- Carries the video antenna at the tail of a small quadcopter, and must give way in a tumble without letting go.
- Datum: midway between two 5 mm posts at x = ±12.2, on the ledges that it rests on; y forward, z up; mm.
- The upper deck's underside is at z = 17.5. Its tail reaches y = -4.7, with a notch in the middle.
- Antenna: 3 g, a stem of 3 diameter, with a 12.4 cap that begins 35 from the stem's lower end. It should lean back by 30 to 40 degrees and pass behind the deck. Its 1.1 coaxial lead comes from ahead.
- Options for the pilot: two further antennas with stems of about 3, and a receiver's antenna to tie on.
- Outdoor use; 5,000 a year.

Because the antenna is hit in most tumbles, its holder is TPU, moulded, and bends with it. Two 8 mm sleeves slip over the posts and fill the height up to the deck, so the piece is held without screws.

The top slopes at 35 degrees and the stem stands square on it. At the deck's underside the stem's axis is about 9 mm behind the posts, clear of the tail at 4.7 mm. The seat is 2.7 mm wide for the 3 mm stem, and a small bead 3 mm down bites into it. A 1 mm slit towards the front lets the seat open as the stem goes in, and the lead leaves at its lower end.

Two 2.6 mm seats, 4 mm deep, wait for twin antennas, and two slanted 4.3 mm stubs take a receiver's antenna. Pockets from below take out about a sixth of the block behind the posts, but the walls stay uneven: 1.5 mm in the sleeves, and about 5 mm of solid between each pocket and the outer edge. That solid sets the cooling time, and may show sink marks.

The seats lean away from the mould's pull, so one loose steel core forms all three. It comes out with the piece and is drawn from the soft part by hand.

The model, in CadQuery:

```python
"""Antenna holder. z = 0 is its underside, on the ledges; y = 0 is the craft's, and the posts stand at y = -93.8."""

import math
import cadquery as cq

PLATE = 2.5
ARM = 5
ARM_Z = 7  # ground clearance under the arms
BAY = 24  # between the lower and the upper deck
DECK_Z = ARM_Z + ARM
BAY_Z = DECK_Z + PLATE
TOP_Z = BAY_Z + BAY
DRAFT = 1
REAR_POST = (12.2, -93.8)
POST_D = 5
SOFT_GRIP = 0.3
SOFT_RING = 0.5
SLEEVE_D = 8
LEDGE = 6.5
HOLDER_Z = BAY_Z + LEDGE
HOLDER_OUTLINE = [(3.4, -91.5, 1), (6.8, -98.6, 0.5), (10, -96, 0), (13.2, -96, 0), (13, -101.5, 4), (12, -105.2, 3), (8.3, -108, 4), (3.5, -107.6, 6), (0, -105.6, 1)]
HOLDER_RIDGE = (-97.4, 14.5)
HOLDER_POCKET, HOLDER_POCKET_DEEP = [(0.8, -98.6, 1), (5, -98.6, 1), (8, -100.5, 1), (8, -105.5, 1.5), (0.8, -104.4, 1)], 6.5
ANTENNA_LEAN, STEM_D, STEM_BEHIND, SLIT = 35, 3, 2.8, 1
STEM_RING_AT = 3  # a ring in the seat bites the stem
SPARE_HOLE_D, SPARE_HOLE_AT, SPARE_SLIT_TO, SPARE_DEEP = 2.6, (10, -7.8), (6.2, 0.5), 4  # seats for twin antennas
SPARE_SLIT_FROM = (9.957, -7.8)
STUB_D, STUB_FROM, STUB_TO = 4.3, (11.6, -97.8, 4), (15.9, -102.4, 11)  # posts for a receiver's antenna
STEM_IN = 13


def rounded(corners, z=0, inset=0):
    """A polygon whose corners (x, y, radius) are rounded; inset moves all its sides inward."""
    corners = [(cq.Vector(x, y), r) for x, y, r in corners]
    if sum(a.cross(b).z for (a, _), (b, _) in zip(corners, corners[1:] + corners[:1])) < 0:
        corners.reverse()
    turns = []
    for (last, _), (at, r), (following, _) in zip(corners[-1:] + corners, corners, corners[1:] + corners[:1]):
        come, go = (at - last).normalized(), (following - at).normalized()
        half = math.atan2(come.cross(go).z, come.dot(go)) / 2
        at = at + cq.Vector(-come.y, come.x) * inset - come * (inset * math.tan(half))
        back = (r - math.copysign(1, half) * inset) * abs(math.tan(half)) if r else 0
        turns.append((at - come * back, come, at + go * back))
    first = turns[-1][2]
    path = cq.Workplane("XY", origin=(0, 0, z)).moveTo(first.x, first.y)
    for (_, _, last), (start, way, end) in zip(turns[-1:] + turns, turns):
        assert (start - last).dot(way) > 0, f"no room for the radius at {last}"
        path = path.lineTo(start.x, start.y)
        if start != end:
            path = path.tangentArcPoint((end.x, end.y), relative=False)
    return path.close().val()


def drafted(corners, z, high, draft=DRAFT / 2):
    """A prism from z that narrows by its draft, upward or (with a negative height) downward."""
    inset = abs(high) * math.tan(math.radians(draft))
    return cq.Workplane(obj=cq.Solid.makeLoft([rounded(corners, z), rounded(corners, z + high, inset)], True))


def whole(half):
    """The corners of the right half, and their mirror images."""
    return half + [(-x, *rest) for x, *rest in reversed(half) if x]


def pairs(points):
    return [(side * x, y) for x, y in points for side in (-1, 1)]


def holder_face():
    """The sloping top of the antenna holder, from the middle of its ridge; the antenna stands square on it."""
    lean = math.radians(ANTENNA_LEAN)
    return cq.Plane((0, *HOLDER_RIDGE), (1, 0, 0), (0, -math.sin(lean), math.cos(lean)))


def holder_seats(above=1):
    """The three antenna seats with their slits."""
    face = holder_face()
    top = cq.Workplane(face).workplane(offset=above)
    deep = above + STEM_IN + 6
    ring = cq.Solid.makeTorus(
        (STEM_D + SOFT_GRIP) / 2, SOFT_RING, face.toWorldCoords((0, -STEM_BEHIND, -STEM_RING_AT)), face.zDir
    )
    seats = (
        top.moveTo(0, -STEM_BEHIND)
        .circle((STEM_D - SOFT_GRIP) / 2)
        .extrude(-deep)
        .cut(ring)
        .union(top.moveTo(0, (1 - STEM_BEHIND) / 2).rect(SLIT, STEM_BEHIND + 1).extrude(-deep))
    )
    for side in (-1, 1):
        hole, start, mouth = [(side * x, y) for x, y in (SPARE_HOLE_AT, SPARE_SLIT_FROM, SPARE_SLIT_TO)]
        dx, dy = mouth[0] - start[0], mouth[1] - start[1]
        seats = seats.union(top.moveTo(*hole).circle(SPARE_HOLE_D / 2).extrude(-above - SPARE_DEEP))
        seats = seats.union(
            top.moveTo(start[0] + dx / 2, start[1] + dy / 2)
            .slot2D(math.hypot(dx, dy) + SLIT, SLIT, math.degrees(math.atan2(dy, dx)))
            .extrude(-above - SPARE_DEEP)
        )
    return seats


def holder_pockets():
    return [drafted([(side * x, y, r) for x, y, r in HOLDER_POCKET], 0, HOLDER_POCKET_DEEP, DRAFT) for side in (-1, 1)]


def stub(side):
    foot, tip = [cq.Vector(side * x, y, z) for x, y, z in (STUB_FROM, STUB_TO)]
    return cq.Workplane(cq.Plane(foot, normal=tip - foot)).circle(STUB_D / 2).extrude((tip - foot).Length)


high = TOP_Z - HOLDER_Z
posts = cq.Workplane("XY").pushPoints(pairs([REAR_POST]))

# below the sloping face and behind the ridge
holder = drafted(whole(HOLDER_OUTLINE), 0, high).intersect(
    cq.Workplane(holder_face()).moveTo(0, -50).rect(100, 100).extrude(-100)
)
holder = holder.union(posts.circle(SLEEVE_D / 2).extrude(high, taper=DRAFT / 2))
for side in (-1, 1):
    holder = holder.union(stub(side))
for pocket in holder_pockets():
    holder = holder.cut(pocket)
holder = holder.cut(posts.circle(POST_D / 2).extrude(high))
holder = holder.cut(holder_seats())

result = holder
```
